- **Job:** hold the warning flag's rod on the side of a delivery robot. The rod is glass fibre, 6 mm in diameter and 895 mm long, and must be replaceable from outside.
- **Wall:** plastic, 4 mm, with a 3 mm metal rail behind it. It leans outward by 5° toward the top. Two 5.5 mm holes lie 26 mm apart in a line along the rim. Their midpoint on the outer face is the datum. Screws can come from inside.
- **Rod's direction:** upright as seen from behind, so at 5° to the wall. Seen from the side it leans back 17.5° from square to the line of holes.
- **Lid:** from 27 to 54 mm above the datum, its edge stands 3 mm further out than the datum. The rod needs 3 mm of air there.
- **Load:** wind and shaking, 2 N at 750 mm up the rod.
- **Surroundings:** sun, rain, frost, passers-by.
- **Number:** 2,000 a year.

At 2,000 a year a mould for one small block isn't worth its price, so I turn it from acetal rod and drill the holes in a jig. Acetal cuts cleanly, takes threads and doesn't rust. Plain acetal turns chalky and brittle in the sun, so the bar must be a UV-stabilised grade.

The shape is a hub 36 mm across and 18 mm high on a 46 mm base flange, with its outer edge rounded at 3 mm for passing hands.

The rod's hole is 6.1 mm and runs through the hub at the required lean. Its axis passes 11 mm above the base, which carries the rod past the lid's edge with nearly 5 mm of air. The hole is about 34 mm long and ends 2 mm before the far side, so the rod can't drop through. The wind's 1,500 N mm is then only some 66 N at each end of the grip.

An M4 hole from the rear takes a set screw that clamps the rod, so it is changed with one key. A rod that snaps at the hub leaves a stump up to 34 mm long; in a blind hole there would be nothing to grip from outside, and rain would stand there too. So a 3 mm hole runs on along the rod's axis through the 2 mm floor. Once the set screw is loose, its 2 mm key pushes the stump out from below, and the water can go; the rod can't drop through that. Two 4 mm blind holes, 13 mm deep, take thread-forming screws from inside the wall.

The model, in CadQuery:

```python
"""Flag socket; the whip is the flag's rod.

The origin is the hub's middle on the wall's outer face, 2.5 mm below the brief's datum; x runs to the rear, y up the wall and z outward.
"""

import math
import cadquery as cq

RIM_SLOPE = 4.5
SIDE_LEAN = 5
DECK_T = 3.5
HANDLE_Z = -26
FLAG_AT = (96, -25)
FLAG_HUB = (36, 18)
FLAG_BASE = (46, 4)
FLAG_LEAN = 13
WHIP_D = 6
WHIP_IN = 16
WHIP_SCREW_AT = 6
STUMP_HOLE = 3  # through the floor: a broken whip's stump is pushed out from below, and rain drains


def sin(a):
    return math.sin(math.radians(a))


def cos(a):
    return math.cos(math.radians(a))


HANDLE_B = HANDLE_Z + DECK_T
FLAG_SCREWS = [(a, HANDLE_B - FLAG_AT[1]) for a in (-13, 13)]
WHIP_LEAN = FLAG_LEAN + RIM_SLOPE  # in the plane of the wall
WHIP_WAY = cq.Vector(sin(WHIP_LEAN), cos(WHIP_LEAN) * cos(SIDE_LEAN), -cos(WHIP_LEAN) * sin(SIDE_LEAN))
WHIP_BACK = cq.Vector(cos(WHIP_LEAN), -sin(WHIP_LEAN) * cos(SIDE_LEAN), sin(WHIP_LEAN) * sin(SIDE_LEAN))
WHIP_FOOT = cq.Vector(0, 0, 11) - WHIP_WAY * WHIP_IN
WHIP_GRIP, FLAG_HUB_EDGE = WHIP_FOOT + WHIP_WAY * WHIP_SCREW_AT, 3


def whip_hole(end, way, d, start, stop):
    """A hole in the flag's socket along this way, between two distances from a point of the whip."""
    plane = cq.Plane(origin=end + way * start, normal=way)
    return cq.Workplane(plane).circle(d / 2).extrude(stop - start)


socket = (
    cq.Workplane("XY")
    .circle(FLAG_HUB[0] / 2)
    .extrude(FLAG_HUB[1])
    .edges(">Z")
    .fillet(FLAG_HUB_EDGE)
    .union(cq.Workplane("XY").circle(FLAG_BASE[0] / 2).extrude(FLAG_BASE[1]))
)

socket = (
    socket.cut(cq.Workplane("XY").pushPoints(FLAG_SCREWS).circle(4 / 2).extrude(13))
    .cut(whip_hole(WHIP_FOOT, WHIP_WAY, WHIP_D + 0.1, 0, WHIP_IN + FLAG_HUB[0] / 2 + 1))
    .cut(whip_hole(WHIP_GRIP, WHIP_BACK, 4, 1.5, FLAG_HUB[0] / 2 + 1))
    .cut(whip_hole(WHIP_FOOT, WHIP_WAY, STUMP_HOLE, -3, 2))
)

result = socket
```
